- Locks an M6 × 1 adjusting bolt that ends the swing of a rotary table. The bolt is struck endwise with up to 1.35 kN, many times a minute, and must not creep round.
- Seat: flat aluminium face, yield about 240 MPa. The bolt hole's mouth is 6.4 mm.
- A rubber cap 1.2 mm high lies on the same face. Its nearest edge is 5.5 mm from the bolt's axis. The second bolt is 20 mm away.
- The bolt stands between 6.7 and 8.5 mm above the face.
- Users loosen and retighten it with an open spanner from above or the side.
- Indoors, with dust and grease.
- Two per unit, 6,000 a year.

The cap decides the width. A common M6 nut of 10 mm across flats has corners 5.8 mm from its axis and would catch the rubber when turned. At 8 mm across flats the corners reach 4.6 mm and clear it by 0.9.

The nut is turned and tapped from hexagon bar in free-cutting steel, so the flats come with the stock. A height of 4 mm gives about four threads and leaves at least 2.7 mm of bolt above it.

Both faces are bevelled to a 7.6 mm ring, so either side can go down. Outside the hole's mouth that ring has 13 mm² on the aluminium, which yields at about 3 kN. That is over twice the blow, but the fitter must not pull harder.

CAD program (build123d, mm):

```python
"""Lock nut."""

from math import sqrt
from build123d import *

EDGE = 0.3
BOLT_D = 6
NUT_FLATS = 8
NUT_HEIGHT = 4
NUT_CORNER_R = NUT_FLATS / sqrt(3)
NUT_FACE_R = 3.8
NUT_CHAMFER = 0.8
NUT_BEVEL = [(NUT_FACE_R, 0), (NUT_CORNER_R + 0.1, NUT_CHAMFER)]
NUT_MOUTH = [(BOLT_D / 2 + EDGE / 2, 0), (BOLT_D / 2, EDGE / 2)]


def half_section(*points):
    """A closed outline of (radius, z) points, to be revolved about Z."""
    with BuildSketch(Plane.XZ, mode=Mode.PRIVATE) as section:
        with BuildLine():
            Polyline(*points, close=True)
        make_face()
    return section.sketch


lower = [*NUT_MOUTH[::-1], *NUT_BEVEL]
with BuildPart() as nut:
    with BuildSketch():
        RegularPolygon(NUT_CORNER_R, 6)
    extrude(amount=NUT_HEIGHT)
    revolve(half_section(*lower, *[(r, NUT_HEIGHT - z) for r, z in lower[::-1]]), Axis.Z, mode=Mode.INTERSECT)

result = nut.part
```
